This part joins a roller chain to a split taper bush on a machine shaft. Datum: the bush's axis and its wide end face.

- Bush: cone 57.15 mm at the datum, 8 degrees included, 25.4 mm long.
- Two 3/8 BSW screws, parallel to the axis on a 54 mm circle, 170 degrees apart, run in this part and push the bush inward with 12.6 kN each. The bush has plain half-pockets there.
- For release, one of these screws, 15.9 mm long, goes into the bush's half-thread, on the same circle and 95 degrees from both, and pushes on this part.
- Cone pressure: 27 MPa, constant.
- Chain: ISO 606 08B-1, pitch 12.7, roller 8.51, inner width 7.75 mm; 24 pitches a turn; centre plane 21.8 mm from the datum; pull 5.45 kN.
- Beside the teeth, stay within 83.4 mm diameter for the chain's plates.
- Axial room 28 mm; mass up to 0.65 kg.
- Indoors, dusty, oiled.
- 1,500 a year, in a few batches.

The bush's pressure tries to burst the hub, and the screw holes thin it, so I settle the hub first. At 76 mm across, 6.0 mm of wall remains outside the release pocket, below its countersink: 27 × 28.6 / 6.0 = 129 MPa, plus bending. C45 steel, yielding at 275 MPa or more in bar this thick, carries the 129 MPa; the local bending peaks are to be tested. A hub at the 83.4 mm limit would break the mass limit.

The length equals the bush's 25.4 mm. Two half-threads run right through; the release pocket is plain, 10 mm wide and 14 mm deep, so its screw has a floor to push on.

A few batches don't repay a forging die, so it is turned from sawn bar. The holes are drilled and tapped whole before the cone is bored, or the tools would drift into the opening.

The teeth are 7.2 mm wide and narrow towards the tips to guide the chain. Seats of 4.35 mm radius clear the roller and admit a 6 mm cutter. Tips stop at 101.8 mm, keeping a 1.5 mm flat.

The model, in CadQuery:

```python
"""Sprocket. The toothed face lies on z = 0, and the hub points to +z.

The brief's datum, the bush's wide end face, lies at z = 25.4.
"""

import math
import cadquery as cq

TEETH = 24
CHAIN_PITCH = 12.7
ROLLER_D = 8.51
TIP_D = 101.8
ROOT_PLAY = 0.15  # on the diameter, so that a new chain seats; ISO 606 allows 0 to 0.25
SEAT_R = 4.35
SEAT_ANGLE = 132
FLANK_R = 30
FLANK_SWEEP = 10  # runs out beyond the tip circle
TOOTH_W = 7.2
SIDE_R = 13
SIDE_RELIEF = 1.3
PITCH_D = CHAIN_PITCH / math.sin(math.pi / TEETH)
ROOT_D = PITCH_D - ROLLER_D - ROOT_PLAY
SIDE_D = TIP_D - 2 * math.sqrt(SIDE_R**2 - (SIDE_R - SIDE_RELIEF) ** 2)  # where the teeth begin to narrow
HUB_D = 76
HUB_FILLET = 1
CHAMFER = 0.5
LENGTH = 25.4
CONE_D = 57.15
CONE_ANGLE = 4  # a side
CONE_TAPER = 2 * math.tan(math.radians(CONE_ANGLE))
CONE_SMALL_D = CONE_D - LENGTH * CONE_TAPER
HOLE_CIRCLE = 54
THREAD_D = 9.525
THREAD_ANGLE = 95  # each way from the pocket: the bush must have its screws 170 degrees apart
COUNTERSINK_D = 11
POCKET_D = 10
POCKET_DEPTH = 14
POCKET_AT = (HOLE_CIRCLE / 2, 0)
THREADS_AT = [
    (
        HOLE_CIRCLE / 2 * math.cos(math.radians(side * THREAD_ANGLE)),
        HOLE_CIRCLE / 2 * math.sin(math.radians(side * THREAD_ANGLE)),
    )
    for side in (-1, 1)
]


def tooth_gap():
    """The roller seat on +x, and the flank that leaves it toward -y."""
    half = math.radians(SEAT_ANGLE / 2)
    sweep = math.radians(FLANK_SWEEP)
    # Centre of the flank arc, in line with the seat's centre and end
    x = ROOT_D / 2 + SEAT_R - (SEAT_R + FLANK_R) * math.cos(half)
    y = -(SEAT_R + FLANK_R) * math.sin(half)
    start, middle, end = [
        (x + FLANK_R * math.cos(a), y + FLANK_R * math.sin(a))
        for a in (half, half - sweep / 2, half - sweep)
    ]
    # Each arc as its middle and end points
    return ((ROOT_D / 2, 0), start), (middle, end)


seat, flank = tooth_gap()
seat_start = (seat[1][0], -seat[1][1])
gap = (
    cq.Workplane("XY")
    .moveTo(*seat_start)
    .threePointArc(*seat)
    .threePointArc(*flank)
    .lineTo(flank[1][0], -flank[1][1])
    .threePointArc((flank[0][0], -flank[0][1]), seat_start)
    .close()
    .extrude(TOOTH_W)
)

# Rim, hub and cone
chamfer_x = CHAMFER * math.sin(math.radians(CONE_ANGLE))  # along the cone's wall
chamfer_z = CHAMFER * math.cos(math.radians(CONE_ANGLE))
sprocket = (
    cq.Workplane("XZ")
    .moveTo(SIDE_D / 2, 0)
    .lineTo(CONE_SMALL_D / 2 + CHAMFER, 0)
    .lineTo(CONE_SMALL_D / 2 + chamfer_x, chamfer_z)
    .lineTo(CONE_D / 2 - chamfer_x, LENGTH - chamfer_z)
    .lineTo(CONE_D / 2 + CHAMFER, LENGTH)
    .lineTo(HUB_D / 2 - CHAMFER, LENGTH)
    .lineTo(HUB_D / 2, LENGTH - CHAMFER)
    .lineTo(HUB_D / 2, TOOTH_W + HUB_FILLET)
    .radiusArc((HUB_D / 2 + HUB_FILLET, TOOTH_W), -HUB_FILLET)
    .lineTo(SIDE_D / 2, TOOTH_W)
    .radiusArc((TIP_D / 2, TOOTH_W - SIDE_RELIEF), SIDE_R)
    .lineTo(TIP_D / 2, SIDE_RELIEF)
    .radiusArc((SIDE_D / 2, 0), SIDE_R)
    .close()
    .revolve(360, (0, 0, 0), (0, 1, 0))
)

# Teeth
gaps = (
    cq.Workplane("XY")
    .polarArray(0, 0, 360, TEETH)
    .eachpoint(lambda loc: gap.val().moved(loc))
)
sprocket = sprocket.cut(gaps)

# Half-threads, countersunk at both ends
for end in (">Z", "<Z"):
    sprocket = (
        sprocket.faces(end)
        .workplane(origin=(0, 0, 0))
        .pushPoints(THREADS_AT)
        .cskHole(THREAD_D, COUNTERSINK_D, 90)
    )

# Jacking pocket
sprocket = (
    sprocket.faces(">Z")
    .workplane(origin=(0, 0, 0))
    .pushPoints([POCKET_AT])
    .cskHole(POCKET_D, COUNTERSINK_D, 90, POCKET_DEPTH)
)

result = sprocket
```
